The rod joins the piston of a small air cylinder to a tooling plate. Separate guides take all side load.
- Plate end (datum): it stands in a seat 13 across and 2 deep. An M8 bolt reaches 12.5 into it and is tightened to 21.6 N m.
- Piston end: a 14 mm seat, 1.5 deep, bears at 80.3 from the datum. An M8 x 1 thread, 11.9 long, follows it and is tightened to 8 N m.
- Between them it slides through a 14 mm bore and a rubber lip seal, which are slipped on from the plate end.
- Drawn in, 11.5 mm stays open behind the plate. The rod must be held against turning there.
- Push 804 N; a stop can pull with 1.7 kN.
- Unoiled air, greased once, 10,000 a year.

A seal lip running on one greasing needs a hard, smooth surface, so the rod is C45, turned, ground and hard chromed. It is ground to 13.92 before the chrome, to run free in its bore.

The plate end is reduced to 12.92 for 9.5 mm, with two flats 11 apart over the first 9. Seven of those stand clear of the plate's seat for a spanner. A 30 degree cone leads from there to the full diameter, so the seal climbs it without being cut by the flats.

The M8 thread is 15 deep, which leaves 2.5 beyond the bolt.

At the other end a square shoulder meets the piston, and the stud behind it is 11.7 long. Its relief, 6.6 across, is the thinnest section. Tightening pulls 8 / (0.2 × 0.008) = 5 kN through it, or 5,000 / 34 = 147 MPa, modest for C45 and well above the pull of a stop.

The part in build123d (millimetres):

```python
"""Piston rod. z = 0 is the end in the plate; a cone behind the spanner flats leads the rod seal on."""

import math
from build123d import *

BODY_L = 88
STROKE = 35
ROD_D = 14
LENGTH_IN = 109.5  # plate face to body rear, retracted
ROD_PLAY = 0.08
EDGE, RIM = 0.4, 0.3  # chamfers on the shoulder at the piston, and on the plate end
LEAD, LEAD_ANGLE = 0.5, 30  # lead-in for seals and bushes: radial size, angle to the axis
LEAD_L = LEAD / math.tan(math.radians(LEAD_ANGLE))
DRILL_POINT = 140  # floors of the blind holes
M8 = (8, 1.25, 6.8)
M8_FINE = (8, 1, 7)
RING_T = 1.5
RING_EDGE = 2.6  # from an end face to the ring groove, DIN 472
COVER_FLOAT = 0.2  # between a ring and its cover, until the air presses the cover out
RING_SEAT = RING_EDGE + RING_T + COVER_FLOAT  # from an end face to the cover on its shoulder
PLATE_T = 10
ROD_SEAT_DEEP = 2
COLLAR_L = 10.2
SPACER_L = 15
HUB_L = 1.4
PISTON_PILOT = 1.5  # depth of the rod's seat in the piston
BUMPER_T = 2.2
ROD_TIP_D, ROD_TIP_L, ROD_FLATS_AF, ROD_FLATS_L = 13, 9.5, 11, 9  # the flats lie under the rod seal's lip
ROD_STUD_L, ROD_RELIEF_D, ROD_RELIEF_W = 11.7, 6.6, 2
ROD_THREAD, ROD_DRILLED, ROD_MOUTH = 15, 18, 8.4
PLATE_Y = BODY_L - LENGTH_IN - STROKE
ROD_END_Y = PLATE_Y + PLATE_T - ROD_SEAT_DEEP
SPACER_Y = RING_SEAT + COLLAR_L
PISTON_Y = SPACER_Y + SPACER_L + BUMPER_T  # front face of the drum
ROD_L = PISTON_Y - HUB_L + PISTON_PILOT - ROD_END_Y  # tip to shoulder


def tan(degrees):
    return math.tan(math.radians(degrees))


def point_length(d):
    """Length of a drill's point."""
    return d / 2 / tan(DRILL_POINT / 2)


def stepped_hole(steps, mouth=0, pointed=True):
    """The room of a hole along +z from its mouth: steps are (diameter, depth), mouth is a 90 degree countersink."""
    first, (last, bottom) = steps[0][0], steps[-1]
    depth = max(mouth - first, 0) / 2
    points = [(0, 0), (mouth / 2, 0)] if mouth else [(0, 0)]
    for d, deep in steps:
        points += [(d / 2, depth), (d / 2, deep)]
        depth = deep
    with BuildPart() as hole:
        with BuildSketch(Plane.XZ):
            Polygon(*points, (0, bottom + pointed * point_length(last)), align=None)
        revolve(axis=Axis.Z)
    return hole.part


r, tip, stud, relief = (ROD_D - ROD_PLAY) / 2, (ROD_TIP_D - ROD_PLAY) / 2, M8_FINE[0] / 2, ROD_RELIEF_D / 2
end = ROD_L + ROD_STUD_L
thread = stepped_hole([(M8[0], ROD_THREAD), (M8[2], ROD_DRILLED)], ROD_MOUTH)
with BuildPart() as rod:
    with BuildSketch(Plane.XZ):
        Polygon((0, 0), (tip - RIM, 0), (tip, RIM), (tip, ROD_TIP_L), (r, ROD_TIP_L + LEAD_L), (r, ROD_L - EDGE), (r - EDGE, ROD_L),
                (relief, ROD_L), (relief, ROD_L + ROD_RELIEF_W), (stud, ROD_L + ROD_RELIEF_W), (stud, end - (stud - relief)), (relief, end), (0, end), align=None)
    revolve(axis=Axis.Z)
    add(thread, mode=Mode.SUBTRACT)
    with BuildSketch():
        with GridLocations(0, ROD_FLATS_AF + ROD_D, 1, 2):
            Rectangle(ROD_D, ROD_D)
    extrude(amount=ROD_FLATS_L, mode=Mode.SUBTRACT)

result = rod.part
```
